- Inner wall of a chain guard; it keeps fingers from the chain on the side toward the machine.
- Datum: the axis of the 20 mm driven shaft, which passes through this wall. Sizes are forward, then up.
- It closes a folded band of 1.5 mm sheet whose outside runs through (-200, -82), (-175, 180), (-45, 180), (44, 7) and (44, -82), with 46.5 mm outer radii at the three upper corners. The band is open below.
- The upper drive shaft ends 2 mm short of the wall and does not cross it.
- The finished guard is lowered over the driven shaft with the chain already on.
- No load but knocks. Rain and dust.
- 40 a year.

The wall follows the band's outside, so it covers the band's edge and can be welded from outside. The same 1.5 mm DC01 as the band welds without burning through one side first.

The one real choice is how the shaft gets through. A round hole would mean threading the guard on before the sprocket. Instead a slot 26 mm wide runs from the shaft down to the lower edge, with a round top 13 mm above the shaft's axis. The guard drops on from above and lifts off the same way, with 3 mm of air round the shaft.

The upper shaft needs no opening, so the rest of the wall stays closed. It is laser cut, flat, and coated after welding.

The wall alone does not keep fingers out: below the shaft the slot is open, 26 mm wide and 72 mm long, and the chain runs about 20 mm behind it. So the frame's designer is asked for a tab of 3 mm plate, 46 mm wide and 71 mm high, that covers the slot. It is welded upright on the rail under the guard, 2 mm clear of the wall on the machine's side. The rail's top is 85 mm below the shaft's axis, so the tab ends 4 mm under the shaft, and the guard still drops on from above. The chain must not run without the tab.

The model, in FreeCAD:

```python
"""Guard back. y is forward and z up; the driven shaft's axis lies at y = 1980, z = 935.3. The band meets the face on x = 0, and the machine is toward -x."""

import FreeCAD as App
import Part
from FreeCAD import Vector

SMALL = 40
POST_TOP = 850
SHAFT = 20
PILLOW_H = 33.3
PILLOW_PAD = 12
HEAD_Y, HEAD_Z = 1980, POST_TOP + SMALL + PILLOW_PAD + PILLOW_H
GUARD_PATH = [(1780, 853), (1805, 1115), (1935, 1115), (2024, 942), (2024, 853)]
GUARD_T = 1.5
GUARD_R = 45


def guard_plate():
    points = [Vector(0, y, z) for y, z in GUARD_PATH]
    plate = Part.Face(Part.makePolygon(points + points[:1])).extrude(Vector(-GUARD_T, 0, 0))
    corners = [Vector(-GUARD_T / 2, y, z) for y, z in GUARD_PATH[1:-1]]
    edges = [e for e in plate.Edges if any(e.CenterOfMass.distanceToPoint(c) < 0.01 for c in corners)]
    return plate.makeFillet(GUARD_R + GUARD_T, edges)


def shaft_slot():
    """The slot for the shaft, open at the bottom of the plate."""
    r = (SHAFT + 6) / 2
    bottom = HEAD_Z - 100 - (SHAFT + 206) / 2
    a = Vector(0, HEAD_Y - r, HEAD_Z)
    b = Vector(0, HEAD_Y + r, HEAD_Z)
    c = Vector(0, HEAD_Y + r, bottom)
    d = Vector(0, HEAD_Y - r, bottom)
    wire = Part.Wire([
        Part.Arc(a, Vector(0, HEAD_Y, HEAD_Z + r), b).toShape(),
        Part.LineSegment(b, c).toShape(),
        Part.LineSegment(c, d).toShape(),
        Part.LineSegment(d, a).toShape(),
    ])
    return Part.Face(wire).extrude(Vector(-GUARD_T, 0, 0))


back = guard_plate().cut(shaft_slot())

result = back
Part.show(result)
```
